Design the lid that closes the cylinder of a pneumatic gripper and stops its piston; 1,500 are needed a year. Heights run from the gripper's mounting face, which the lid must never pass. It lies in a channel 54.2 mm wide, 6 mm deep and open at both ends of the 50 mm thick body. The channel's floor has a 46 mm bore, four M4 threads at 32 x 42 mm, and an air hole with its own face seal, 22.5 and 15 mm off centre. The air that lifts the piston comes in through a notch in the bore's wall, from 9.2 to 11.2 mm, which the lid must not close. At its lowest, the piston's 18 mm hub must land at 3.5 mm; a 28 mm step then lies at 6.5 mm and the 44.6 mm disc at 10.5 mm. Air at 8 bar pushes the lid off with 1,330 N, or the piston lands on it with 1,182 N.

A flat lid with a sealed spigot does the job, milled from 6061-T6 plate on both sides and anodised.

- **Outer face:** it lies 0.2 mm inside the mounting face, so the gripper always seats on its own body.
- **Spigot:** 45.88 mm in the 46 mm bore and 3.5 mm high, which stays 1 mm below the disc and leaves 1.7 mm of the notch's 2 mm open. Its groove gives a 1.5 mm O-ring 20 percent squeeze.
- **Piston stop:** a 19 mm room takes the hub and leaves a 3.3 mm floor. Shear round it is 1,182 / (π x 19 x 3.3) = 6 MPa.
- **Screws:** four M4 button heads sit in pockets open to the edge, with 3.5 mm of metal under each head. Each screw carries 332 N, or 38 MPa.

The flat rim also presses on the air hole's seal, so that passage needs no plug.

The model, in CadQuery:

```python
"""Base cover."""

import cadquery as cq


def four(x, y):
    return [(-x, -y), (x, -y), (x, y), (-x, y)]


THICK = 50
LEAD_IN, EDGE = 0.5, 0.3
COVER_L = 54
COVER_T = 6
ENTRY_D = 46
COVER_THREADS = four(16, 21)
COVER_SINK = 0.2  # it never stands above the mounting face
SPIGOT_D, SPIGOT_H = ENTRY_D - 0.12, 3.5
SPIGOT_GROOVE_D, SPIGOT_GROOVE_W, SPIGOT_SEAL_Z = 43.6, 2, 7.7
COVER_RECESS_D, HUB_ROOM_D, PISTON_Z = 37, 19, 3.5  # the piston's hub lands on the floor of its room
POCKET_W, POCKET_DEPTH, COVER_HOLE_D = 8.5, 2.5, 4.5

cover = (
    cq.Workplane("XY", origin=(0, 0, COVER_SINK))
    .box(COVER_L, THICK, COVER_T - COVER_SINK, centered=(True, True, False))
    .faces(">Z")
    .edges("|Y")
    .chamfer(LEAD_IN)
)

rim, root, top = SPIGOT_D / 2, SPIGOT_GROOVE_D / 2, COVER_T + SPIGOT_H
low, high = SPIGOT_SEAL_Z - SPIGOT_GROOVE_W / 2, SPIGOT_SEAL_Z + SPIGOT_GROOVE_W / 2
spigot = [(COVER_RECESS_D / 2, COVER_T), (rim, COVER_T), (rim, low), (root, low), (root, high), (rim, high),
          (rim, top - EDGE), (rim - EDGE, top), (COVER_RECESS_D / 2, top)]
cover = cover.union(cq.Workplane("XZ").polyline(spigot).close().revolve(360, (0, 0, 0), (0, 1, 0)))

x, y = COVER_THREADS[2]
pockets = (
    cq.Workplane("XY")
    .pushPoints(four(x, 2 * y))
    .slot2D(2 * y + POCKET_W, POCKET_W, 90)
    .extrude(POCKET_DEPTH)
)
cover = cover.cut(pockets).faces("<Z").edges().chamfer(EDGE)

hub_room = cq.Workplane("XY", origin=(0, 0, PISTON_Z)).circle(HUB_ROOM_D / 2).extrude(COVER_T)
holes = cq.Workplane("XY").pushPoints(COVER_THREADS).circle(COVER_HOLE_D / 2).extrude(top)

result = cover.cut(hub_room).cut(holes)
```
